Two telescoping struts hold a fold-down ironing board level. This part is the upper, outer member of each, so 6,000 a year are needed.

- Upper end: carried by a 6 mm cross rod, which turns in brackets under the board.
- Lower end: slides over an inner tube 10 mm in outside diameter. That tube measures 648.5 from its own pivot hole to its open end.
- Between pivots the strut measures 720 with the board level and 957 with it folded up.
- At 720 the strut must stop and carry the ironing load in compression: about 320 N, or 645 N if one strut takes everything.
- At 957 at least 100 of overlap must remain.
- With the board folded up, a door's inner face stands 13.3 in front of the upper pivot.
- Indoors, with some steam. The user's hand moves it, so it must slide freely.

A 14 x 1.5 mm tube in S235 has an 11 mm bore, which gives the 10 mm inner tube 1 mm of play to slide in. From pivot hole to open end it is 550 mm long, so at full stretch 550 + 648.5 - 957 = 241 mm still overlap.

The stop is a cross pin in a 3 mm hole, 70 mm from the pivot. The pin's near side is then at 71.5 mm, exactly 720 less the inner tube's length. At 645 N the pin presses on the tube's walls with 645 / (2 x 1.5 x 3) = 72 MPa.

The head is made from the tube itself, pressed flat to 3 mm and pierced 6.1 for the rod. Flattening spreads it to 21 mm, which leaves 2.7 mm to the shut door. The tube is round again 43 mm from the hole, well before the pin. The leg is welded to the cross rod and zinc plated with it.

The part in CadQuery (millimetres):

```python
"""Outer leg."""

import math
import cadquery as cq

SPRING_PIN_D = 3  # nominal diameter: that of the drilled hole
EYE_HOLE = 6.1
OUTER_D = 14
OUTER_WALL = 1.5
OUTER_L = 550
EYE_END, EYE_FLAT = 10, 36
STOP_D, STOP_AT = SPRING_PIN_D, 70  # cross pin on which the inner tube bottoms


def flattened(diameter, thick, wide, end, flat, hole):
    """The pressed and pierced end of a tube or rod along x, the hole on the origin; round again 1.2 diameters on."""
    y, z = (wide - thick) / 2, thick / 2
    transition = (
        cq.Workplane("YZ", origin=(flat - end, 0, 0))
        .moveTo(-y, -z)
        .lineTo(y, -z)
        .threePointArc((wide / 2, 0), (y, z))
        .lineTo(-y, z)
        .threePointArc((-wide / 2, 0), (-y, -z))
        .close()
        .workplane(offset=1.2 * diameter)
        .circle(diameter / 2)
        .loft()
    )
    pressed = cq.Workplane("YZ", origin=(-end, 0, 0)).slot2D(wide, thick).extrude(flat)
    pin = cq.Workplane("XY").circle(hole / 2).extrude(thick, both=True)
    return transition.union(pressed).cut(pin)


def strut_tube(diameter, wall, length):
    eye = flattened(diameter, 2 * wall, math.pi * (diameter - wall) / 2 + wall, EYE_END, EYE_FLAT, EYE_HOLE)
    start = EYE_FLAT - EYE_END + 1.2 * diameter
    tube = (
        cq.Workplane("YZ", origin=(start, 0, 0))
        .circle(diameter / 2)
        .circle(diameter / 2 - wall)
        .extrude(length - start)
    )
    return eye.union(tube)


stop_hole = cq.Workplane("XY").center(STOP_AT, 0).circle(STOP_D / 2).extrude(OUTER_D, both=True)

result = strut_tube(OUTER_D, OUTER_WALL, OUTER_L).cut(stop_hole)
```
